- Front half of the weather housing round a drone's two cameras. It pans with them; they tilt inside it, from 20° up to straight down.
- Datum: the tilt axis; x to the right as seen from the front, y rearward, z up. Right and left below are meant so too.
- Lenses: one 42 mm across at x = −15, one 20 mm across at x = 30. Both reach 60 mm from the axis.
- Day window: 1 mm acrylic, x = −46 to 14, bonded in from outside.
- Thermal window: soft 0.4 mm foil, x = 16 to 46, to be held along every edge.
- Both windows follow an arc of 95 mm radius about y = 20, z = 20, and run on straight above it.
- Top: a drum spigot 113.8 mm across, with four M3 threads in its front half at z = 114.
- Rear half: meets this one at y = 28, or at y = 0 above z = 75. The joint is sealed with silicone.
- A cover on the right side takes two screws here, at y = −33.
- Under that cover the tilt motor's encoder reaches x = 77.6, within y = ±19 and z = ±10. Its leads rise from it at x = 76.5 as far as z = 24, then turn inward. This half slides on past both from the front.
- Rain and wind; 25 a year.

The foil decides the process. It is too soft to stand on a ledge by its edge alone, so it sits in a 0.7 mm slot under a lip that covers it by 1.2 mm all round. That slot is an undercut on a curved face. Sintered nylon makes it without tooling, which 25 a year would not repay.

The shell is 158 mm wide, plus a panel raised by 3 mm on the left, with a 3 mm wall. The day window lies flush in a 1 mm recess, on a ledge 3 mm wide that takes the adhesive.

At the surface less than 3 mm of skin remains between the windows. I back it with a rib 8 mm wide that reaches 10 mm in from the outer face. It stands at x = 11 to 19, between the sweeps of the two lenses. It ends at y = 0; over the windows' last 24 mm the 3 mm wall alone parts them.

Along the seam a lip 1.5 mm thick runs 4 mm into the rear half, with 0.2 mm of play for the silicone. The collar is bored to 114 mm for the drum. Two bosses take the side cover's screws. Between them and the seam the right wall is notched, 30 mm up and down from the axis, because the encoder stands 1.6 mm into the wall's thickness and its leads rise within that thickness to z = 24. The shell is painted.

CAD program (build123d, mm):

```python
"""Head front."""

from functools import cache
from math import cos, radians, sin, tan
from build123d import *

def polar(radius, angle):
    return radius * cos(radians(angle)), radius * sin(radians(angle))


def corners(x, y, centre=(0, 0)):
    return [(centre[0] + sx * x, centre[1] + sy * y) for sx, sy in ((1, 1), (-1, 1), (-1, -1), (1, -1))]


def at_z(points, z):
    return [(x, y, z) for x, y in points]


def at_x(points, x):
    return [(x, y, z) for y, z in points]


UP = (0, 0, 1)
DOWN = (0, 0, -1)
RIGHT = (1, 0, 0)
LEFT = (-1, 0, 0)
STANDING = (Align.CENTER, Align.CENTER, Align.MIN)
TAPPING_PILOT, TAPPING_CLEAR = 2.3, 3.2  # for 2.9 tapping screws
POST_L = 58
HULL_BOTTOM = -86
MOUNT_TOP = HULL_BOTTOM - POST_L
ISOLATOR_SIZE = 15
FLOAT_Z = MOUNT_TOP + ISOLATOR_SIZE
TURRET_SPACER = 20
FLANGE_T = 3
FLANGE_Z = FLOAT_Z - TURRET_SPACER - FLANGE_T
NECK_D = 120
NECK_L = 49
DRUM_Z = FLANGE_Z - NECK_L - 1
DRUM_L = 14
DRUM_SPIGOT = 113.8
COLLAR_SCREW_Z, COLLAR_ANGLES = -221, (-150, -96, -84, -30, 30, 90, 150)
TILT_Z = -335
HEAD_X, HEAD_R, HEAD_TOP, HEAD_WALL = 79, 75, -224, 3
HEAD_SHOULDER, HEAD_HEEL, HEAD_BLEND = 20, 30, 16
CHIN_R, HEAD_LEAN = 95, 13  # one arc spans the day camera's pupil at every tilt, so one correcting lens on that camera serves them all; above the arc the front leans back to the collar
CHIN_AT = CHIN_R - HEAD_R  # the arc's centre lies so far behind and above the tilt axis
HEAD_SEAM, HEAD_SEAM_Z, HEAD_NOTCH = 28, -260, (24, 30)
LAP_W, LAP_T, LAP_PLAY = 4, 1.5, 0.2  # the front half's lip lies inside the rear half
WINDOW_RISE, WINDOW_END, WINDOW_T, WINDOW_LEDGE, WINDOW_CORNER = 43, 24, 1, 3, 4  # the rise is the flat above the arc
DAY_WINDOW, THERMAL_WINDOW = (-46, 14), (16, 46)
FOIL_T, FOIL_DEPTH, FOIL_LIP, FOIL_SLOT = 0.4, 1.3, 1.2, 0.7  # infrared-grade polyethylene, bedded in silicone under a lip all round
WINDOW_PLAY = 0.35
MULLION_DEPTH = 10  # the rib behind the windows' joint
COVER_SIZE = (82, 104, 14)
COVER_Z = -322
COVER_BOLTS = corners(33, 36)
BLISTER_W, BLISTER_Y, BLISTER_H = 70, 15, 3  # the raised panel on the head's other side, level with the cover


def facing(points, way):
    return [Location(Plane(p, z_dir=way)) for p in points]


def drill(points, way, d, depth):
    with Locations(*facing(points, way)):
        Cylinder(d / 2, depth, align=STANDING, mode=Mode.SUBTRACT)


def boss(points, d, z0, z1):
    with Locations(*at_z(points, z0)):
        Cylinder(d / 2, z1 - z0, align=STANDING)


def rounded(outline):
    """A face from corners (x, y, radius)."""
    with BuildSketch() as face:
        Polygon(*[corner[:2] for corner in outline], align=None)
        for x, y, radius in outline:
            if radius:
                fillet(face.vertices().sort_by_distance((x, y, 0))[0], radius)
    return face.sketch


def shifted(points, dx, dy=0):
    return [(x + dx, y + dy) for x, y in points]


def head_side(inset):
    """The head from the side, about the tilt axis."""
    r, top, chin = HEAD_R - inset, HEAD_TOP - TILT_Z - inset, CHIN_R - inset
    brow, jaw = (CHIN_AT - chin / cos(radians(HEAD_LEAN)) + (z - CHIN_AT) * tan(radians(HEAD_LEAN)) for z in (top, -r))
    return rounded([(brow, top, HEAD_SHOULDER - inset), (jaw, -r, chin), (r, -r, HEAD_HEEL - inset), (r, top, HEAD_SHOULDER - inset)])


def window_side(outer, inner, rise, end):
    """The head's skin between two depths, from so far above the chin's arc round to y = end."""
    with BuildSketch() as strip:
        add(head_side(outer))
        add(head_side(inner), mode=Mode.SUBTRACT)
        with Locations(Pos(CHIN_AT, CHIN_AT) * Rot(0, 0, -HEAD_LEAN) * Pos(0, rise)):
            Rectangle(400, 400, align=(Align.CENTER, Align.MAX), mode=Mode.INTERSECT)
        with Locations((end, 0)):
            Rectangle(400, 400, align=(Align.MAX, Align.CENTER), mode=Mode.INTERSECT)
    return strip.sketch


def head_body(inset):
    with BuildPart() as body:
        extrude(Plane.YZ * head_side(inset), HEAD_X - inset, both=True)
        ends = body.edges().group_by(Axis.X)
        fillet(ends[0] + ends[-1], HEAD_BLEND - inset)
    return body.part


def window_field(span, margin, outer, inner, corner=WINDOW_CORNER):
    """The strip of the head's skin that a window takes between two depths, grown by a margin."""
    left, right = span
    with BuildPart() as field:
        extrude(Plane.YZ.offset(left - margin) * window_side(outer, inner, WINDOW_RISE + margin, WINDOW_END + margin), right - left + 2 * margin, dir=RIGHT)
        if corner:
            tops = field.edges().filter_by(Axis((0, 0, 0), (0, *polar(1, -HEAD_LEAN)))).group_by(Axis.Z)[-1]
            fillet(tops.sort_by(SortBy.DISTANCE)[-1], corner + margin)
    return field.part


@cache
def head_shell():
    root, collar = HEAD_TOP - HEAD_SHOULDER - TILT_Z, DRUM_Z - DRUM_L - 1 - TILT_Z
    screws = shifted(COVER_BOLTS, 0, COVER_Z - TILT_Z)
    with BuildPart() as shell:
        add(head_body(0))
        with BuildSketch(Plane.YZ.offset(-HEAD_X)), Locations((BLISTER_Y, COVER_Z - TILT_Z)):
            RectangleRounded(BLISTER_W, *COVER_SIZE[1:])
        extrude(amount=-BLISTER_H)
        fillet(shell.edges().group_by(Axis.X)[0], BLISTER_H - 1)
        boss([(0, 0)], NECK_D, root, collar)
        add(head_body(HEAD_WALL), mode=Mode.SUBTRACT)
        drill([(0, 0, collar)], DOWN, DRUM_SPIGOT + 0.2, collar - root)
        for angle in COLLAR_ANGLES:
            drill([(0, 0, COLLAR_SCREW_Z - TILT_Z)], (*polar(1, angle), 0), TAPPING_CLEAR, NECK_D)
        with Locations(*facing(at_x(screws, HEAD_X - 1), LEFT)):
            Cylinder(4, 7, align=STANDING)
        drill(at_x(screws, HEAD_X), LEFT, TAPPING_PILOT, 8)
        with Locations((0, -HEAD_NOTCH[0], 0)):
            Box(2 * HEAD_X, HEAD_NOTCH[0] + HEAD_SEAM + 0.2, 2 * HEAD_NOTCH[1], align=(Align.MIN, Align.MIN, Align.CENTER), mode=Mode.SUBTRACT)
    return shell.part


def head_parting(gap):
    step = HEAD_SEAM_Z - TILT_Z + gap
    return Plane.YZ * rounded([(-100, 150, 0), (-100, -100, 0), (HEAD_SEAM + gap, -100, 0), (HEAD_SEAM + gap, step, 0), (gap, step, 0), (gap, 150, 0)])


def head_lap():
    """The lip behind the seam, but for where the drum and the side cover close it."""
    with BuildPart() as root:
        add(head_body(HEAD_WALL - 0.5))
        extrude(head_parting(-0.1), 100, both=True, mode=Mode.INTERSECT)
    with BuildPart() as lap:
        add(head_body(HEAD_WALL + LAP_PLAY))
        extrude(head_parting(LAP_W), 100, both=True, mode=Mode.INTERSECT)
        add(root.part)
        add(head_body(HEAD_WALL + LAP_PLAY + LAP_T), mode=Mode.SUBTRACT)
        extrude(head_parting(-LAP_W + 0.6), 100, both=True, mode=Mode.SUBTRACT)
        drill([(0, 0, 0)], UP, DRUM_SPIGOT + 1, 200)
        with Locations((HEAD_X, 0, COVER_Z - TILT_Z)):
            Box(2 * HEAD_BLEND, 2 * HEAD_R, 2 * COVER_BOLTS[0][1] + 12, mode=Mode.SUBTRACT)
    return lap.part


with BuildPart() as front:
    add(head_shell())
    mullion = window_side(1, MULLION_DEPTH, WINDOW_RISE + WINDOW_LEDGE, 0)
    extrude(Plane.YZ.offset(DAY_WINDOW[1] - WINDOW_LEDGE) * mullion, THERMAL_WINDOW[0] - DAY_WINDOW[1] + 2 * WINDOW_LEDGE, dir=RIGHT)
    extrude(head_parting(-0.1), 100, both=True, mode=Mode.INTERSECT)
    add(head_lap())
    add(window_field(DAY_WINDOW, WINDOW_PLAY, -1, WINDOW_T), mode=Mode.SUBTRACT)
    add(window_field(THERMAL_WINDOW, WINDOW_PLAY, FOIL_DEPTH + FOIL_T - FOIL_SLOT, FOIL_DEPTH + FOIL_T, corner=0), mode=Mode.SUBTRACT)
    add(window_field(THERMAL_WINDOW, -FOIL_LIP, -1, FOIL_DEPTH), mode=Mode.SUBTRACT)
    for span in (DAY_WINDOW, THERMAL_WINDOW):
        add(window_field(span, -WINDOW_LEDGE, -1, HEAD_WALL + 1), mode=Mode.SUBTRACT)

result = front.part
```
